The slide carries a robot's tools up and down, through a notch in the front of the head's cover. Fingers must not get in through the notch.

Datum: centre of four rail blocks, on their front faces; z up.
- Blocks at x ±26, z ±22, 20 wide; M3 threads 15 apart in x, 10 in z, 3 deep. Locate the left pair sideways.
- Nut bracket: on 0.5 shims over a seat 1.5 behind datum, from z -35 to -15, 30 wide; M4 threads at x ±9, z -22. Its screw, which bears the load, runs 39 behind datum.
- Tool plate: bears 18 ahead of datum; M3 screws at x ±14, z -35, -54 and -109; 4 mm dowels at x = 0, z -35 and -79.
- Cover: 12.5 to 14 ahead of datum, 77 wide inside. Notch 45 wide, open below, top at z -25 with the slide raised.
- Stroke 80 down, and 5 more to a hard stop at either end.
- Load 65 N, 62 ahead of datum.
- One per robot, 300 a year.

Two jobs set the shape: reaching out through the notch, and keeping it shut. A boss 42 wide passes the 45 notch and stands 18 ahead of the blocks, where the tool plate bolts on. Behind the cover the slide is a plate 75 wide and 10 thick. It reaches up to z = 60, which is 80 + 5 above the notch's top, so at the bottom of the stroke it still laps the notch by 5.

On the back, a land 1.5 high takes the nut bracket. Its left edge lies against the left blocks and sets the slide upright; its right edge stays 0.5 clear, so the blocks cannot jam.

The load hangs on the nut, whose screw runs 39 behind the datum, so it tips the slide with 65 × (62 + 39) = 6.6 N m, or 75 N on each block over their 44 mm spacing. That is little, so stiffness decides. It is milled in one piece from 6061, tumbled and anodised against glue and wiping.

CAD program (FreeCAD, mm):

```python
"""Z slide. Its boss reaches through the notch of the head cover, and its plate keeps the notch shut to fingers over the whole stroke. A land on its back takes the nut bracket, and lies against the left blocks. The brief's datum is at x = 0, y = 314, z = 385 here, with the slide raised; y runs to the rear."""

import math
import FreeCAD as App
import Part
from FreeCAD import Vector

Z_STROKE = 80
Z_RAIL = dict(block=(28.9, 20), holes=(10, 15))
Z_GAUGE = 52
Z_BLOCKS = 44
Z_BLOCK_Z = 385
SHOULDER, RAIL_FLOAT = 1.5, 0.5  # the land's height, and its gap to the right blocks
SHORT = dict(reach=37.5)
BUMPER_H = 9
OVERRUN = 1
OVERTRAVEL = 5
HOME_GAP = BUMPER_H + OVERRUN  # from the housing of the screw's bearings down to the nut bracket, with the slide raised
Z_NECK_HOLES = 18
Z_NECK_X = 7
Z_DRIVE_Y = 353
Z_DRIVE_Z = 380
NOTCH_Z = 360
SLIDE_BACK = Z_DRIVE_Y - SHORT["reach"] - SHOULDER
SLIDE_W, SLIDE_Z, SLIDE_T, SLIDE_R, BOSS_W, BOSS_Z = 75, (344, NOTCH_Z + Z_STROKE + OVERTRAVEL), 10, 5.5, 42, (268, 354)
PLATE_Y = 288
PLATE_T = 8
STEM_WINDOWS = ((313, 344), (270, 299))
PLATE_HOLES = 28
PLATE_SCREW_ZS = (350, 331, 276)
COARSE = {3: 0.5, 4: 0.7}
CLEAR = {3: 3.4, 4: 4.5}
HEAD_ROOM = {3: 6, 4: 8}
POINT = math.tan(math.radians(31))  # a drill's point, as a share of its radius
DOWEL_FIT = 0.02  # under size where the pin is pressed in


def turned(profile, level, points):
    """The solids that (radius, depth) points give about y, with their mouths at the (x, z) points of the plane y = level."""
    face = Part.Face(Part.makePolygon([Vector(r, depth, 0) for r, depth in profile + profile[:1]]))
    solid = face.revolve(Vector(0, 0, 0), Vector(0, 1, 0), 360)
    return [solid.translated(Vector(x, level, z)) for x, z in points]


def clearance(level, points, m, depth, sunk):
    r, head = CLEAR[m] / 2, HEAD_ROOM[m] / 2
    return turned([(0, 0), (head, 0), (head, sunk), (r, sunk), (r, depth), (0, depth)], level, points)


def tapped(level, points, m, depth):
    pitch = COARSE[m]
    r, drilled = (m - pitch) / 2, depth + math.ceil(3 * pitch)
    return turned([(0, 0), (m / 2, 0), (m / 2, depth), (r, depth), (r, drilled), (0, drilled + r * POINT)], level, points)


def dowel_holes(level, points, d, depth):
    r = (d - DOWEL_FIT) / 2
    return turned([(0, 0), (r + 0.3, 0), (r, 0.3), (r, depth), (0, depth + r * POINT)], level, points)


def grid(dx, dy, x=0, y=0):
    return [(x + i * dx / 2, y + j * dy / 2) for i in ((-1, 1) if dx else (0,)) for j in ((-1, 1) if dy else (0,))]


def row(pitch, count, middle=0):
    return [middle + (k - (count - 1) / 2) * pitch for k in range(count)]


def mirrored(half):
    """An outline that is symmetric about its second axis, from its right half."""
    return [*half, *[(-a, b) for a, b in reversed(half)]]


def rounded(outline, r, y):
    """The upright face at y that (x, z) points give, with its square corners rounded."""
    points = [Vector(x, y, z) for x, z in outline]
    corners = []
    for k, p in enumerate(points):
        u = (points[k - 1] - p).normalize() * r
        v = (points[(k + 1) % len(points)] - p).normalize() * r
        corners.append((p + u, p + (u + v) * (1 - math.sqrt(0.5)), p + v))
    edges = []
    for k, corner in enumerate(corners):
        edges.append(Part.Arc(*corner).toShape())
        edges.append(Part.LineSegment(corner[2], corners[(k + 1) % len(corners)][0]).toShape())
    return Part.Face(Part.Wire(edges))


def block_points(rail, along, gauge):
    """The tapped holes of the blocks, as (along, across)."""
    return [p for a, b in grid(along, gauge) for p in grid(*rail["holes"], a, b)]


PLATE_SCREWS = [(x, z) for x in row(PLATE_HOLES, 2) for z in PLATE_SCREW_ZS]
PLATE_DOWELS = [(0, PLATE_SCREW_ZS[0]), (0, (STEM_WINDOWS[0][0] + STEM_WINDOWS[1][1]) / 2)]
PLATE_BACK = PLATE_Y + PLATE_T
SLIDE_FRONT = SLIDE_BACK - SLIDE_T
SLIDE_LAND = ((Z_RAIL["block"][1] - Z_GAUGE) / 2, (Z_GAUGE - Z_RAIL["block"][1]) / 2 - RAIL_FLOAT)

block_screws = clearance(SLIDE_FRONT, [(x, Z_BLOCK_Z + z) for z, x in block_points(Z_RAIL, Z_BLOCKS, Z_GAUGE)], 3, SLIDE_T, 4.5)
neck_screws = clearance(SLIDE_FRONT, [(y, Z_DRIVE_Z - HOME_GAP - x) for x, y in grid(0, Z_NECK_HOLES, Z_NECK_X)], 4, SLIDE_T + SHOULDER, 5)
plate_screws = tapped(PLATE_BACK, PLATE_SCREWS, 3, 9)
plate_dowels = dowel_holes(PLATE_BACK, PLATE_DOWELS, 4, 7)

# the full outline, from the land's face to the front of the boss
outline = mirrored([(BOSS_W / 2, BOSS_Z[0]), (BOSS_W / 2, SLIDE_Z[0]), (SLIDE_W / 2, SLIDE_Z[0]), (SLIDE_W / 2, SLIDE_Z[1])])
slide = rounded(outline, SLIDE_R, SLIDE_BACK + SHOULDER).extrude(Vector(0, PLATE_BACK - SLIDE_BACK - SHOULDER, 0))

# in front of the plate, only the boss stays
boss = rounded(mirrored([(BOSS_W / 2, BOSS_Z[0]), (BOSS_W / 2, BOSS_Z[1])]), SLIDE_R, PLATE_BACK).extrude(Vector(0, SLIDE_FRONT - PLATE_BACK, 0))
around_z = SLIDE_Z[0] - 2 * SLIDE_R
around = Part.makeBox(SLIDE_W, SLIDE_FRONT - PLATE_BACK, SLIDE_Z[1] - around_z, Vector(-SLIDE_W / 2, PLATE_BACK, around_z))
slide = slide.cut(around.cut(boss))

# behind the plate, only the land stays
for x0, x1 in ((-SLIDE_W / 2, SLIDE_LAND[0]), (SLIDE_LAND[1], SLIDE_W / 2)):
    slide = slide.cut(Part.makeBox(x1 - x0, SHOULDER, SLIDE_Z[1] - BOSS_Z[0], Vector(x0, SLIDE_BACK, BOSS_Z[0])))
slide = slide.removeSplitter()

result = slide.cut(block_screws + neck_screws + plate_screws + plate_dowels)
Part.show(result)
```
